Two 6202 ball bearings carry a worm shaft, and their inner rings must be held a fixed distance apart.
- Shaft: 15.01 mm at the bearing seats, the same between them.
- Datum: the facing side of the first inner ring. The second ring's facing side stands 45 mm away.
- The inner rings are about 21 mm in outside diameter at their sides; seals lie just beyond.
- A fixed sleeve with a 30 mm bore surrounds the space.
- A retaining ring on the shaft closes the stack, so length and parallel ends matter.
- Axial load from the worm at rated motor torque: up to 1700 N.
- Speed: up to 2,330 rpm. Temperature: that of a warm gearbox.
- 2,000 saws a year, one each.

Crooked ends would tilt the inner rings and bend the shaft, so parallel faces come first. The spacer is turned, bored and parted from bar, and the parted face is then ground parallel to the first. Free-cutting steel makes the long bore quick to machine.

It is 45 mm long. The bore of 15.1 mm slips over the shaft and leaves the centring to the bearings. The outside is 20 mm: it bears on the inner ring and stays inside its 21 mm edge, so it cannot rub the seal. To the fixed sleeve 5 mm stays free all round.

The section is π/4 x (20² − 15.1²) = 135 mm². The worm's thrust gives 1700 / 135 = 13 MPa, so no stronger steel is needed, and the spacer shortens by only about 3 µm. It stays bright, since a coating would add to its length.

The model, in build123d:

```python
"""Worm spacer."""

from build123d import *

Y = Vector(0, 1, 0)
Z = Vector(0, 0, 1)
CUT = Mode.SUBTRACT
SHAFT_D = 15
BEARING_B = 11
WORM_BEARINGS = (-64, -8)
WORM_SPACER = WORM_BEARINGS[1] - WORM_BEARINGS[0] - BEARING_B


def aim(at, way, across=None):
    """The place at a point whose z axis points along way."""
    way = Vector(way).normalized()
    return Plane(at, across or (Y.cross(way) if abs(way.Y) < 0.9 else way.cross(Z) * way.Y), way).location


def boss(d, at, way, length, mode=Mode.ADD, on=Location(), tip=None):
    with Locations(on * aim(at, way)):
        if tip is None:
            Cylinder(d / 2, length, align=(Align.CENTER, Align.CENTER, Align.MIN), mode=mode)
        else:
            Cone(d / 2, tip / 2, length, align=(Align.CENTER, Align.CENTER, Align.MIN), mode=mode)


def bore(d, at, way, depth, on=Location(), tip=None):
    boss(d, at, way, depth, CUT, on, tip)


inside = SHAFT_D + 0.1
outside = 20
length = WORM_SPACER

with BuildPart() as ring:
    boss(outside, (0, 0, 0), Z, length)
    bore(inside, (0, 0, 0), Z, length)

result = ring.part
```
